A floor robot's brush head floats up and down, and its air spout must stay joined to a fixed wall. Design the flexible joint, 50,000 a year.

Datum: the centre of the wall's opening, on the wall's face. The opening is 54.4 × 14.4 with 3 mm corners; the flat face round it is free for at least 12 mm. The spout points at it, 58 × 18 outside with 5 mm corners, and ends 5.3 mm from the wall. It grows out of a larger duct 9.8 mm from the wall. Under this duct the head's round roof stands out toward the wall; its radius is 24 mm, about a line 25.8 mm in front of the wall and 29 mm below the opening's centre.

The head swings about an axis 36 mm behind the wall and 33 mm below the opening's centre, 1.8° down and 2.6° up. The spout's end therefore moves 1.3 mm down and 1.9 mm up, and its gap varies from 3.4 to 6.6 mm at the top edge.

Inside there is dusty air at up to 1,500 Pa of suction. Only the head's weight turns it down, with an estimated 150 N mm, so the joint must hold back as little as possible.

Stiffness decides everything here. A straight sleeve would have to stretch, so I fold it: three nested walls, 0.6 mm thick and 2.4 mm apart, which bend and roll as the spout moves. The material is EPDM of 30 Shore A, pressed in a mould.

The inner sleeve is 57.2 × 17.2 inside, 0.4 mm a side under the spout's size, but its own stretch doesn't hold it. That is only 1.8%, presses on the four corners alone and holds 0.2 N at most, while full suction on the folds' 850 mm² pulls with 1.3 N toward the wall, about half of it on the sleeve. Suction also presses the sleeve onto the spout, but not surely enough. Unglued it could creep off, so it is glued to the spout too, all round the overlap, before the head and the wall go into the robot; they also come out together. The sleeve overlaps the spout by 2.7 mm at rest and ends 1.8 mm short of the duct. The outer wall ends in a flange 3 mm wide and 0.6 mm thick, glued to the wall. Overall it is 72.8 × 32.8 mm, within the free face. The lower fold clears the head's round roof by 1.6 mm at rest. At the upper stop the roof comes 0.1 mm into the place where the fold is drawn, but the spout draws the fold up with it, so at worst they touch lightly.

Even so, I estimate that walls 0.8 mm thick, of 30 to 40 Shore A, would take 86 to 128 of the 150 N mm at the lower stop. Suction adds to that: on the joint's mean area of about 1,400 mm², 1,500 Pa draws the head toward the wall with 2.1 N, 33 mm above its axis, and so lifts it with 69 N mm. Together that would be 155 to 197 N mm, so at full suction the weight alone wouldn't bring the head down to its stop. Suction under the brush may pull it down again, but I can't count on that. So the walls are only 0.6 mm thick and of the softest compound, 30 Shore A, to which the 86 N mm belong. Their stiffness falls at least in proportion to their thickness, so they take 65 N mm at most, and with the suction's 69 that makes 134 of the 150. All this must be tested, with the blower off and on, and a harder compound is ruled out.

The model, in CadQuery:

```python
"""Throat boot. A folded rubber sleeve, stuck to the bay's wall (z = 0), and stretched over the hood's spout and glued to it; its folds roll as the head floats."""

import cadquery as cq

CASE_WALL = 2  # gear cases, bin and ducts
THROAT_Y = 24
INLET = (54, 14)
BOOT_T, BOOT_GRIP = 0.6, 0.4  # a soft EPDM, 30 Shore A and no harder, which the head's weight must flex down to its stop, at full suction too; to be tested
BAY_WALL_Y = 12.2
BAY_WALL_FRONT = BAY_WALL_Y + CASE_WALL


def slab(size, z0, z1, r, grow=0):
    return (
        cq.Workplane("XY", origin=(0, 0, z0))
        .rect(size[0] + 2 * grow, size[1] + 2 * grow)
        .extrude(z1 - z0)
        .edges("|Z")
        .fillet(r)
    )


t, grip, length = BOOT_T, CASE_WALL - BOOT_GRIP, THROAT_Y - BAY_WALL_FRONT - 1.8
pitch, crest, trough = 2.4, 5, 2
boot = cq.Workplane("XY")
for out, z0, z1, width in ((0, trough, length, t), (0, trough, trough + t, pitch + t), (pitch, trough, crest, t), (pitch, crest - t, crest, pitch + t),
                           (2 * pitch, 0, crest, t), (2 * pitch, 0, t, 3)):
    outer = slab(INLET, z0, z1, r=3 + grip + out + width, grow=grip + out + width)
    inner = slab(INLET, z0, z1, r=3 + grip + out, grow=grip + out)
    ring = outer.cut(inner)
    boot = boot.union(ring) if boot.solids().size() else ring

result = boot
```
